The link between a gimbal's pan motor, which sits up in a housing, and the camera arm below. Datum: the motor's output face, downward; mm.
- Motor: 28 across, hollow with a 5 mm bore, three M2 threads on a 20 circle. Its screws go in from below, with heads 3.8 across.
- Camera arm: 2.5 mm sheet, 23 below the motor's face, held by three M2 x 6 screws from beneath on a 12 circle.
- Three cable bundles, of 1.8, 1.8 and 1.4, run down the axis and must not chafe.
- The housing's pocket is 31.4 across, and its mouth lies 2 below the motor's face. The gap that is left should keep spray off the motor.
- It carries 125 g, centred 67 below the motor's face, at up to 10 g in any direction.
- 120 a year.

Everything here is round about one axis, so the part is turned from 6061 bar, and its flanges are drilled in a jig.

The upper flange is 30 mm across and 2 mm thick. It lies flush with the pocket's mouth and leaves a gap of only 0.7 mm all round, which keeps most spray from the motor without rubbing.

The lower flange is 16 mm across. The heads of the motor's screws reach in to a radius of 8.1 mm, so screws and key just pass outside it. It is 4 mm thick, which gives the arm's screws 3.5 mm of thread.

Between them the neck is 7 mm across with a 5 mm bore, wide enough for the three bundles. Sharp ends on the bore would chafe the bundles as they twist with the arm, so both edges are rounded to 0.3 mm. A side load of 10 g is 12 N at 65 mm, or about 32 MPa in this 1 mm wall, far below yield. Anodising protects the outside.

The model, in CadQuery:

```python
"""Pan shaft. z runs up from the camera arm's seat at z = 0 to the motor's face at z = 23; PAN_FOOT and PAN_FACE are their heights above the load's centre."""

import math
import cadquery as cq

M2_CLEAR = 2.4


def polar(r, angle):
    return (r * math.cos(math.radians(angle)), r * math.sin(math.radians(angle)))


GIMBAL_PCD = 20
GIMBAL_BORE = 5
SEAT_T = 2
GIMBAL_HOLES = [polar(GIMBAL_PCD / 2, a) for a in (60, 180, 300)]
PAN_FOOT, PAN_FACE = 44, 67
PAN_L = PAN_FACE - PAN_FOOT
FOOT_HOLES = [polar(6, a) for a in (60, 180, 300)]
PAN_OUT = [(7.7, 0), (8, 0.3), (8, 4), (3.5, 4), (3.5, PAN_L - SEAT_T), (15, PAN_L - SEAT_T), (15, PAN_L)]
PAN_IN = [(GIMBAL_BORE / 2, 0), (GIMBAL_BORE / 2, PAN_L)]
BORE_ROUND = 0.3  # at both ends of the bore, so that the bundles don't chafe


def turned(outside, inside):
    """A body of revolution about z from its outer and inner lines (radius, z), both rising."""
    return cq.Workplane("XZ").polyline(outside + inside[::-1]).close().revolve(360, (0, 0, 0), (0, 1, 0))


shaft = (
    turned(PAN_OUT, PAN_IN)
    .edges("%CIRCLE")
    .edges(cq.selectors.RadiusNthSelector(0))  # the two smallest circles are the bore's ends
    .fillet(BORE_ROUND)
    .copyWorkplane(cq.Workplane("XY"))
    .pushPoints(FOOT_HOLES)
    .circle(1)
    .cutBlind(5)
    .copyWorkplane(cq.Workplane("XY", origin=(0, 0, PAN_L)))
    .pushPoints(GIMBAL_HOLES)
    .hole(M2_CLEAR, 3)
)

result = shaft
```
